Holds a polycarbonate lid on a polypropylene tube rack, one at each end. Datum: hinge axis, x outward, z up.

- Hinge: 2.6 mm eyes in the sides of a pocket 36.5 wide at the axis. Pins come down grooves with floors at y ±19.1; the eyes run on behind them to y ±19.86.
- Pocket from x -2.6 to 4.65, open below, its walls straight down to z -10.1. Its walls may serve as stops. The outer one, the rack's skirt, ends at z 0.2.
- Lid: shoulder at z 23.5 from x -1.2 to 2.4, with a wall above its inner edge. A ridge of 1 mm radius crests at x 1.37, z 24.1. The lid's end opening is 39.6 wide.
- Shut, nothing beyond x 6.48. About 10 degrees of swing is available.
- Resists 5 N of lift from the lid without opening. A gloved fingertip opens it with at most 15 N, and it stays open.
- Stored at -196 C for years; autoclaved at 121 C with the lid off.
- 200,000 a year.

PC is tough in the cold and shrinks like the lid, so the height from hinge to shoulder stays matched at -196 C. Injection moulding makes hinge, spring and hook in one piece.

- The hook carries a bead of 1 mm radius, 0.05 mm from straight above the axis. Lift therefore barely turns the latch.
- The leaf is 1.5 mm thick and stands 5.4 mm outside that line: 5 x 5.4 = 27 N mm over two legs 8.2 mm wide is under 5 MPa.
- The bead overlaps the ridge by 0.5 mm, then lies 0.1 mm clear of the shoulder, unstrained.
- An arch 18 mm wide, reaching 19 mm above the axis, lets a fingertip pull the head outward.
- Bevelled 2.4 mm pins reach y 20.35, so each leg springs in 1.25 mm to snap home.
- Tails 9.6 mm long meet the pocket's walls, shut and at 10 degrees open. Small pips rub on its sides to hold the latch where it is left.
- Opening force and cold working are to be tested.

The part in OpenSCAD (millimetres):

```openscad
// Latch. A leaf on two legs. It springs as a whole: back as the bead passes the ridge, and inward as the pins snap in.

$fn = 96;
eps = 0.01;

WALL = 1.5;
DRAFT = 0.5;
PLAY = 0.25;
ROOT_R = 0.4;
LEAN = tan(DRAFT);

// pocket behind the skirt for each latch
BAY_X = 54.8;
BAY_END_X = 62.05;
BAY_W = 36.3;
BAY_WALL = 1.6;
BAY_Z = 15.9;

// latch hinge
PIVOT_X = 57.4;
PIVOT_Z = 26;
PIN_D = 2.4;
PIN_PLAY = 0.2;
PIN_GRIP = 1.3;
SEAT_Y = (BAY_W + BAY_WALL) / 2 + 0.1;

SHOULDER_X = 56.2;
SHOULDER_Z = 49.5;
BEAD_R = 1;
RIDGE_H = 0.6;
CATCH = 0.5;
BEAD_X = SHOULDER_X + PLAY + BEAD_R;

LATCH_W = 39;
LATCH_T = WALL;
HOOK_T = 1.4;
FACE_X = 6.2;
LATCH_TOP = 25.8;
TIP_X = SHOULDER_X + PLAY - PIVOT_X;
HOOK_Z = LATCH_TOP - HOOK_T;
BACK_X = FACE_X - LATCH_T;
BEAD_L = 16;
SWING = 10;

// a fingertip goes in here and pulls the head outward
ARCH_W = 18;
ARCH_Z = 19;
ARCH_R = 6;

LEG_Z = 1.5;  // the plate ends above the pivot, so that a grip on it only shuts the latch
CHEEK_X = -1.2;
CHEEK_Y = 18;
CHEEK_T = 1.6;
CHEEK_H = 5;
EYE_X = -2;

// each cheek runs out up its leg as a rib, which shows through the lid
RIB_DEPTH = 2.2;
RIB_Z = 10;
PLATE_Z = 18;

TAIL_L = 9.6;  // each cheek runs on down behind the skirt
TOE_X = BAY_END_X - PIN_PLAY / 4 - PIVOT_X;  // meets the skirt when shut
HEEL_X = (BAY_X + PIN_PLAY / 2 - PIVOT_X + TAIL_L * sin(SWING)) / cos(SWING);  // meets the bay's wall when open

// rubs on the bay's side, so that the latch stays where it is put
PIP_R = 1.5;
PIP_Z = -3.5;
PIP_PRESS = 0.2;

inner_y = CHEEK_Y - CHEEK_T;
pin_y = SEAT_Y + PIN_GRIP;


// Cheek, drafted each way from the pin
module cheek() {
    intersection() {
        translate([0, CHEEK_Y + 1, 0])
            rotate([90, 0, 0])
                linear_extrude(CHEEK_Y + 1)
                    polygon([
                        [EYE_X, 0], [HEEL_X, -TAIL_L], [TOE_X, -TAIL_L], [TOE_X - 0.4, LEG_Z],
                        [FACE_X, LEG_Z], [FACE_X, PLATE_Z], [BACK_X, PLATE_Z],
                        [BACK_X - RIB_DEPTH, RIB_Z], [CHEEK_X, CHEEK_H]
                    ]);
        linear_extrude(2 * PLATE_Z + 2, center = true)
            polygon([
                [FACE_X, inner_y], [FACE_X, CHEEK_Y - FACE_X * LEAN], [0, CHEEK_Y],
                [EYE_X, CHEEK_Y + EYE_X * LEAN], [EYE_X, inner_y + (FACE_X - EYE_X) * LEAN]
            ]);
    }
}


// Pin, bevelled to snap into the rack
module pin() {
    difference() {
        translate([0, pin_y, 0])
            rotate([90, 0, 0])
                cylinder(d = PIN_D, h = pin_y - CHEEK_Y + CHEEK_T / 2);
        rotate([90, 0, 90])
            linear_extrude(2 * PIN_D, center = true)
                polygon([
                    [SEAT_Y - 0.3, -PIN_D / 2], [SEAT_Y - 0.3, -PIN_D / 2 - eps],
                    [pin_y + eps, -PIN_D / 2 - eps], [pin_y + eps, 0.6], [pin_y, 0.6]
                ]);
    }
}


// Friction pip
module pip() {
    intersection() {
        translate([0, BAY_W / 2 + (PIVOT_Z + PIP_Z - BAY_Z) * LEAN + PIP_PRESS - PIP_R, PIP_Z])
            sphere(PIP_R);
        translate([-2 * PIP_R, CHEEK_Y - 0.1, PIP_Z - 2 * PIP_R])
            cube([4 * PIP_R, 2 * PIP_R, 4 * PIP_R]);
    }
}


// Plate, with the finger's arch between its legs
module plate() {
    leg_y = CHEEK_Y - CHEEK_T / 2;
    edge = [
        [leg_y, LEG_Z], [leg_y, PLATE_Z], [CHEEK_Y - FACE_X * LEAN, PLATE_Z],
        [LATCH_W / 2, HOOK_Z - 1], [LATCH_W / 2, LATCH_TOP]
    ];
    translate([BACK_X, 0, 0])
        rotate([90, 0, 90])
            linear_extrude(LATCH_T)
                difference() {
                    polygon(concat(edge, [for (i = [len(edge) - 1 : -1 : 0]) [-edge[i][0], edge[i][1]]]));
                    offset(r = ARCH_R)
                        square([ARCH_W - 2 * ARCH_R, 2 * (ARCH_Z - ARCH_R)], center = true);
                }
}


// Hook over the lid's shoulder, drafted toward its tip and rounded into the plate
module hook() {
    r = 2 * ROOT_R;
    root_x = BACK_X + LATCH_T / 2;
    narrowing = (BACK_X - TIP_X) * LEAN;
    arc_x = BACK_X - r;
    arc_z = HOOK_Z + r * LEAN - r / cos(DRAFT);
    steps = 24;
    intersection() {
        rotate([90, 0, 0])
            linear_extrude(LATCH_W + 2, center = true)
                polygon(concat(
                    [
                        [root_x, LATCH_TOP], [BACK_X, LATCH_TOP],
                        [TIP_X, LATCH_TOP - narrowing], [TIP_X, HOOK_Z + narrowing]
                    ],
                    [for (i = [steps : -1 : 0])
                        let (a = (90 - DRAFT) * i / steps)
                        [arc_x + r * cos(a), arc_z + r * sin(a)]],
                    [[root_x, arc_z]]
                ));
        translate([0, 0, HOOK_Z - 2])
            linear_extrude(HOOK_T + 4)
                polygon([
                    [root_x, -LATCH_W / 2], [root_x, LATCH_W / 2], [BACK_X, LATCH_W / 2],
                    [TIP_X, LATCH_W / 2 - narrowing], [TIP_X, narrowing - LATCH_W / 2],
                    [BACK_X, -LATCH_W / 2]
                ]);
    }
}


// The hook's bead, which takes a pull on the lid straight above the pins
module bead() {
    translate([BEAD_X - PIVOT_X, 0, SHOULDER_Z + RIDGE_H - CATCH + BEAD_R - PIVOT_Z])
        rotate([90, 0, 0])
            cylinder(r = BEAD_R, h = BEAD_L, center = true);
}


union() {
    for (side = [0, 1])
        mirror([0, side, 0]) {
            cheek();
            pin();
            pip();
        }
    plate();
    hook();
    bead();
}
```
